- Four motor leads, 5 to 5.5 mm each, run through the hollow gear that rolls a robot's forearm. They form a bundle about 14 mm across and must not touch the spinning input.
- Datum: the gear's output face.
- The input and its pulley have a 21 mm bore, turn at up to 4,250 rpm, and reach back to 57.5 mm behind the datum. Screw heads go on to 60.5 mm.
- An adapter on the output turns slowly, up to 190° each way. It offers an 18.5 mm bore from 2 to 12 mm in front of the datum.
- The leads are drawn in from the front, and share the joint's twist along their run.
- No load but the leads' own weight; 300 a year.

The leads need a wall between them and the fast bore, and that wall should turn with them. A thin tube fixed in the slow adapter does this.

The radial room is tight: 21 mm outside and a 14 mm bundle inside. An outside of 19 mm leaves 1 mm to the spinning parts. A 16.5 mm bore leaves the leads loose and the wall 1.25 mm thick. Stainless 303 turns cleanly at that thickness and cannot rust against the cable jackets.

The tube is 76 mm long. Its rear end stands 64 mm behind the datum, 3.5 mm past the screw heads, so the leads leave it clear of everything that spins. The bore's edge is chamfered there.

The front 10 mm is turned down to 18.46 mm. That leaves 0.04 mm in the adapter's bore for adhesive, which is enough for a part that carries no torque.

The bore's front edge has a 0.5 mm chamfer, like the rear one. The leads are pulled in over it and rub on it as the joint twists, and a sharp edge would cut into their jackets.

CAD program (build123d, mm):

```python
"""J4 liner. Its rear end is on z = 0 and its front toward +Z; the gear's output face, the datum, is at z = 64."""

import math
from build123d import *

SLIP = 0.04  # comes off every made spigot
PITCH = {3: 0.5, 4: 0.7, 5: 0.8, 6: 1, 8: 1.25, 10: 1.5, 12: 1.75, 16: 2}
TAP_DRILL = {3: 2.5, 4: 3.3, 5: 4.2, 6: 5, 8: 6.8, 10: 8.5, 12: 10.2, 16: 14}
CLEAR = {3: 3.4, 4: 4.5, 5: 5.5, 6: 6.6, 8: 9, 10: 11, 12: 13.5, 16: 18}
COUNTERBORE = {3: 6, 4: 8, 5: 9.5, 6: 11, 8: 15, 10: 18, 12: 20, 16: 32}
POINT, HSS_POINT = 0.182, 0.3  # height of a 140 and of a 118 degree drill point, by its diameter
LINER_D, LINER_SEAT, LINER_BORE, LINER_L = 19, 18.5, 16.5, 76  # the wrist's four leads are drawn through it from the front, bare ends first
LINER_PROFILE = [(LINER_BORE / 2, 0, -0.5), (LINER_D / 2, 0), (LINER_D / 2, LINER_L - 10.5), ((LINER_SEAT - SLIP) / 2, LINER_L - 10.2), ((LINER_SEAT - SLIP) / 2, LINER_L, -0.3), (LINER_BORE / 2, LINER_L, -0.5)]


def segments(points, closed=True):
    """Lines and arcs (start, end, middle or None) through corners (u, v) or (u, v, radius); a negative radius is a chamfer."""
    ends = []
    for k, corner in enumerate(points):
        here, size = Vector(*corner[:2]), corner[2] if len(corner) > 2 else 0
        if not size:
            ends.append((here, here, None))
            continue
        back, on = ((Vector(*points[j % len(points)][:2]) - here).normalized() for j in (k - 1, k + 1))
        half = math.acos(back.dot(on)) / 2
        leg = size / math.tan(half) if size > 0 else -size
        ends.append((here + back * leg, here + on * leg, here + (back + on).normalized() * (size / math.sin(half) - size) if size > 0 else None))
    links = [(a[1], b[0], None) for a, b in zip(ends, ends[1:] + ends[:1])]
    path = [part for pair in zip(ends, links) for part in pair][: None if closed else -1]
    return [(a, b, middle) for a, b, middle in path if (b - a).length > 1e-6]


def outline(points, plane=Plane.XY):
    with BuildSketch(plane) as sketch:
        with BuildLine():
            for a, b, middle in segments(points):
                Line(a, b) if middle is None else ThreePointArc(a, middle, b)
        make_face()
    return sketch.sketch


def section_plane(plane):
    """The plane that holds the radius and the axis of what is turned about the normal of another."""
    return Plane(plane.origin, plane.x_dir, -plane.y_dir)


def turned(profile, plane=Plane.XY, mode=Mode.ADD):
    """Revolves (radius, height) corners about the plane's normal."""
    revolve(outline(profile, section_plane(plane)), Axis(plane.origin, plane.z_dir), mode=mode)


def drill_depth(holes):
    """How deep the drill's full diameter goes. In a tapped hole, sunk is the depth of a passage behind the thread."""
    if holes.kind == "tap":
        return holes.sunk or holes.depth + 2.5 * PITCH[holes.size]
    return holes.depth + (holes.kind == "ream")


def hole_profile(holes):
    size, depth, deep = holes.size, holes.depth, drill_depth(holes)
    if holes.kind == "tap":
        wall = [(size / 2, 0), (size / 2, -depth), (TAP_DRILL[size] / 2, -depth), (TAP_DRILL[size] / 2, -deep)]
        return [(0, 0), *wall, (0, -deep - POINT * TAP_DRILL[size])]
    if holes.kind == "ream":
        return [(0, 0), (size / 2, 0), (size / 2, -depth), (size / 2 - 0.1, -depth), (size / 2 - 0.1, -deep), (0, -deep - POINT * (size - 0.2))]
    if holes.kind == "ream to point":
        return [(0, 0), (size / 2, 0), (size / 2, -depth), (size / 2 - 0.1, -depth), (0, -depth - HSS_POINT * (size - 0.2))]
    radius = (CLEAR[size] if holes.kind == "clear" else size) / 2
    mouth = [(COUNTERBORE[size] / 2, 0), (COUNTERBORE[size] / 2, -holes.sunk), (radius, -holes.sunk)] if holes.sunk else [(radius, 0)]
    return [(0, 0), *mouth, (radius, -depth), (0, -depth)]


def drilled(*patterns):
    tools = []
    for holes in patterns:
        tool = Solid.revolve(outline(hole_profile(holes), Plane.XZ).face(), 360, Axis.Z)
        tools += [holes.plane.location * Pos(u, v) * tool for u, v in holes.points]
    add(tools, mode=Mode.SUBTRACT)


def turned_piece(profile, *patterns):
    with BuildPart() as piece:
        turned(profile)
        if patterns:
            drilled(*patterns)
    return piece.part


result = turned_piece(LINER_PROFILE)
```
